Inside a 460 V motor, three 2.4 mm phase leads run round the rotor from a port to the end winding; they need a fixed guard that keeps them off the rotor, 59 mm across and turning at 3,354 rpm, and out of the joint behind. With the housing's rear face as datum, the joining spigot takes the first 4 mm, the leads drop in between 25 and 35 mm, and the end winding starts at 48 mm; the housing bore is 96 mm, with a keyway at the top 4 mm wide and reaching 49.5 mm from the axis. The guard must also hold a 5.5 mm round plug with a keying flat on the underside of its nose, reaching 12 mm in, 25 mm right of the axis and 37 above, seen from the front, so that it meets its socket blind as the housing closes. Air reaches 100 °C; 500 are needed yearly.

The shape is thin, insulating and awkward to cut: a sleeve, a flange and a plug holder. I mould it in flame-retardant glass-filled PA6, which stands 100 °C. Everything draws along the axis, so a two-plate tool with no slides will do, which suits 500 a year.

- The sleeve is 42.5 mm long and closes the gap to within 1 mm of the winding. Its bore is 69 mm in front and, with 1 degree of draft, 70.5 behind, so it clears the rotor by 5 mm. A sleeve of 43.5 mm would end at 4.5 + 43.5 = 48 mm, hard against the winding, with nothing left for the tolerances of either; the 1 mm gap still stops a 2.4 mm lead.
- Outside it, about 11 mm is left for the leads.
- The flange is 95.8 mm across and closes the rear. Its rim is only 7.5 mm high, ending level with the plug and well short of the leads' entry.
- A 3.4 mm key in the keyway sets the angle, which lines the plug up. The keyway is left as extruded, which can be 0.2 mm out, so a 3.8 mm key, with only 0.1 mm a side, might not go in. With 0.3 mm a side, the plug can swing 0.3 mm either way, and the socket's funnelled mouth takes in 0.6.
- The plug lies in a 5.6 mm slot, open outward, in a saddle. The slot stops it neither sliding nor turning, so it is bonded in, flat down; the guard itself is bonded into the housing.
- Walls are 2 mm.

The model, in FreeCAD:

```python
"""Lead guard. Shuts the motor's leads off from the rotor and from the joint, and holds the thermal switch's plug in line with the block's socket; z = 0 is its back, 4.5 mm in from the housing's rear face; Z points forward and Y up. Names that begin with X_ are stations from the product's mounting face, at its front."""

import math
import FreeCAD as App
import Part
from FreeCAD import Vector

PLASTIC_SLIP = 0.1
HEAD_L = 40
HOUSING_L = 304
X_HOUSING = -HEAD_L
X_BLOCK = X_HOUSING - HOUSING_L
BORE = 96  # the housing's
SPIGOT_L = 4
KEYWAY_W, KEYWAY_AT = 4, 47.5  # extruded along the top of the bore: clocks stator and lead guard
KEYWAY_PLAY = 0.6  # off the key's width, since the keyway is left as extruded
PASSAGE_R = 44.7
X_STACK, STACK_L = -194, 90  # front of the laminations
WINDING_L = 12
GUARD_BORE, GUARD_WALL, GUARD_RIM, GUARD_PLAY, DRAFT = 69, 2, 7.5, 0.2, 1  # lead guard
X_GUARD = X_BLOCK + SPIGOT_L + 0.5
GUARD_GAP = 1  # to the end winding, for the tolerances of both
GUARD_L = X_STACK - STACK_L - WINDING_L - GUARD_GAP - X_GUARD
SWITCH_PLUG_D = 5.5
CONNECTOR_OFFSET = 25
PASSAGE_AT = (CONNECTOR_OFFSET, math.sqrt(PASSAGE_R**2 - CONNECTOR_OFFSET**2))
PASSAGE_ANGLE = math.degrees(math.acos(CONNECTOR_OFFSET / PASSAGE_R))


def section(*corners):
    """The half section of a round piece about Z, from its corners: (diameter, z)."""
    points = [Vector(d / 2, 0, z) for d, z in corners]
    return Part.Face(Part.makePolygon(points + points[:1]))


def guard_bore(z):
    """The lead guard's bore, which has draft."""
    return GUARD_BORE + 2 * (GUARD_L - z) * math.tan(math.radians(DRAFT))


def slot_outline(r, z):
    """The plug's slot at height z, with ends of radius r, along X."""
    x1, x2 = PASSAGE_R, PASSAGE_R + slot
    return Part.Wire([
        Part.Arc(Vector(x1, r, z), Vector(x1 - r, 0, z), Vector(x1, -r, z)).toShape(),
        Part.LineSegment(Vector(x1, -r, z), Vector(x2, -r, z)).toShape(),
        Part.Arc(Vector(x2, -r, z), Vector(x2 + r, 0, z), Vector(x2, r, z)).toShape(),
        Part.LineSegment(Vector(x2, r, z), Vector(x1, r, z)).toShape(),
    ])


d, wall, lean = BORE - GUARD_PLAY, 2 * GUARD_WALL, GUARD_RIM * math.tan(math.radians(DRAFT))
slot = SWITCH_PLUG_D + PLASTIC_SLIP

guard = section(  # flange, rim and sleeve
    (guard_bore(0), 0), (d, 0), (d - lean, GUARD_RIM), (d - wall + lean, GUARD_RIM), (d - wall, GUARD_WALL), (guard_bore(GUARD_WALL) + wall, GUARD_WALL),
    (GUARD_BORE + wall, GUARD_L), (GUARD_BORE, GUARD_L),
).revolve(Vector(0, 0, 0), Vector(0, 0, 1), 360)
corners = [e for e in guard.Edges if isinstance(e.Curve, Part.Circle) and abs(e.Curve.Center.z - GUARD_WALL) < 1e-4]
guard = guard.makeFillet(GUARD_WALL / 2, corners)

# key, and the plug's saddle
height = GUARD_RIM - 1
taper = height * math.tan(math.radians(DRAFT))
key_r = (KEYWAY_W - KEYWAY_PLAY) / 2
key = Part.makeCone(key_r, key_r - taper, height, Vector(0, KEYWAY_AT, 0))
saddle_r = slot / 2 + GUARD_WALL
saddle = Part.makeCone(saddle_r, saddle_r - taper, height, Vector(*PASSAGE_AT, 0))
limit_r = d / 2 - GUARD_WALL / 2
saddle = saddle.common(Part.makeCone(limit_r, limit_r - taper, height))
guard = guard.fuse(key).fuse(saddle).removeSplitter()

slot_top_r = slot / 2 + GUARD_RIM * math.tan(math.radians(DRAFT / 2))
plug_slot = Part.makeLoft([slot_outline(slot / 2, 0), slot_outline(slot_top_r, GUARD_RIM)], True, True)
guard = guard.cut(plug_slot.rotated(Vector(0, 0, 0), Vector(0, 0, 1), PASSAGE_ANGLE))

result = guard.removeSplitter()
Part.show(result)
```
